A drone motor's seat has one cheek that must slide a few tenths of a millimetre square to its face while being held in the other two directions, and this part is one of the two guides, 26 mm apart, that do so. It works in a 12 mm hole through the 6.5 mm thick cheek, which stands 0.5 mm off a 10 mm thick aluminium leg with an M5 thread on the hole's axis; cables run behind the leg, so nothing may come through it. Thrust and motor torque put about 210 N across each guide, outdoors in spray, and 3,200 are needed a year.

The guide has to be fixed to the leg without clamping the cheek. It is therefore a bush 7 mm long, the 0.5 mm gap plus the cheek, held by a screw whose 8.5 mm head bears on the bush alone.

An outside diameter of 11.97 mm leaves 0.03 mm of play for sliding. The 9.2 mm counterbore is 4.2 mm deep and leaves a 2.8 mm floor, so an M5 x 12 screw reaches 9.2 mm into the leg and stops short of the cables. Without the counterbore the same screw would hold by only 5 mm.

Pressure in the hole is low: 210 N over 12 x 6.5 mm is 2.7 MPa. Aluminium 7075-T6 turned from bar is enough, and anodising protects the sliding face. Chamfers of 0.4 mm help it into the cheek.

The model, in build123d:

```python
"""Seat bush."""

from build123d import *

UP = (Align.CENTER, Align.CENTER, Align.MIN)
LEAD_IN = 0.4
LEG_OUT = 25
SEAT_W = 64
SEAT_BUSH_D = 12
SEAT_BUSH_PLAY = 0.03
SEAT_SCREW_SINK = 4.2
CLEARANCE = {2: 2.2, 2.5: 2.9, 3: 3.4, 4: 4.5, 5: 5.5, 6: 6.6}
COUNTERBORE = {4: 7.6, 5: 9.2}


def level(z):
    return Plane.XY.offset(z)


SEAT_BUSH_L = SEAT_W / 2 - LEG_OUT

with BuildPart() as slider:
    Cylinder((SEAT_BUSH_D - SEAT_BUSH_PLAY) / 2, SEAT_BUSH_L, align=UP)
    chamfer(slider.edges().filter_by(GeomType.CIRCLE), LEAD_IN)
    with Locations(level(SEAT_BUSH_L)):
        CounterBoreHole(CLEARANCE[5] / 2, COUNTERBORE[5] / 2, SEAT_SCREW_SINK)

result = slider.part
```
